In a belt conveyor for stacks of trays, this is the shell of the unpowered end drum. The belt is flat, 380 mm wide and 2 mm thick, runs both ways at 0.15 m/s, and must stay centred without edge guides. The powered drum at the other end measures 80 mm, and both must carry the belt at one level. From the drum's middle, a hub closes each end: its rim begins at 204 mm, and its plug, 71.7 mm in diameter, reaches 20 mm inward and is bonded in. The belt presses on the drum with up to 2.2 kN. 160 are needed a year.

The length follows from the hubs: 2 x 204 = 408 mm. An outside of 80 mm matches the powered drum, and a 72 mm bore leaves 0.15 mm all round for the bond. Drawn tube of 80 x 4 mm doesn't hold that bore: it varies by about 0.35 mm either way, so at 71.65 mm the plug won't enter, and at 72.35 mm the gap is more than doubled. The drum therefore starts as drawn tube of 80 x 5 mm, and is bored through to 72 mm, +0.1/0.

A flat belt climbs toward the larger diameter, so a crown keeps it centred in both directions. The middle 200 mm stays at 80 mm, and from there the tube tapers to 79.2 mm at each end. The belt's outer 90 mm on either side lies on the slopes.

Strength hardly matters. The bending moment is 2,200 x (408/4 - 380/8) = 120,000 Nmm, on a section modulus of 17,300 mm³, or 7 MPa. Grinding still leaves 3.6 mm of wall at the ends.

So the piece is sawn to length, bored, and ground to its crown, in plain S235, then zinc plated.

CAD program (build123d, mm):

```python
"""Drum tube, along z from one end at z = 0; the drum's middle is at z = 204."""

from build123d import *

CUT = Mode.SUBTRACT
DRUM_D = 80
DRUM_L = 420
CROWN, CROWN_FLAT = 0.8, 200  # both drums taper by this on the diameter outside their flat middle, and so track the belt either way
DRUM_WALL = 4
HUB_RIM = 6


def outline(points, plane=Plane.XY, radius=0, voids=()):
    with BuildSketch(plane) as sketch:
        for loop, mode in [(points, Mode.ADD), *((void, CUT) for void in voids)]:
            turn = sum(a[0] * b[1] - b[0] * a[1] for a, b in zip(loop, [*loop[1:], loop[0]]))
            Polygon(*(loop if turn > 0 else loop[::-1]), align=None, mode=mode)
        if radius:
            fillet(sketch.vertices(), radius)
    return sketch.sketch


def turned(profile):
    """Revolves (diameter, z) points about z."""
    revolve(outline([(d / 2, z) for d, z in profile], Plane.XZ), Axis.Z)


def crowned(length):
    """(diameter, z) along a drum's face, about its middle."""
    return [(DRUM_D - CROWN, -length / 2), (DRUM_D, -CROWN_FLAT / 2), (DRUM_D, CROWN_FLAT / 2), (DRUM_D - CROWN, length / 2)]


length, inside = DRUM_L - 2 * HUB_RIM, DRUM_D - 2 * DRUM_WALL
with BuildPart() as part:
    turned([(inside, 0), *((d, z + length / 2) for d, z in crowned(length)), (inside, length)])

result = part.part
```
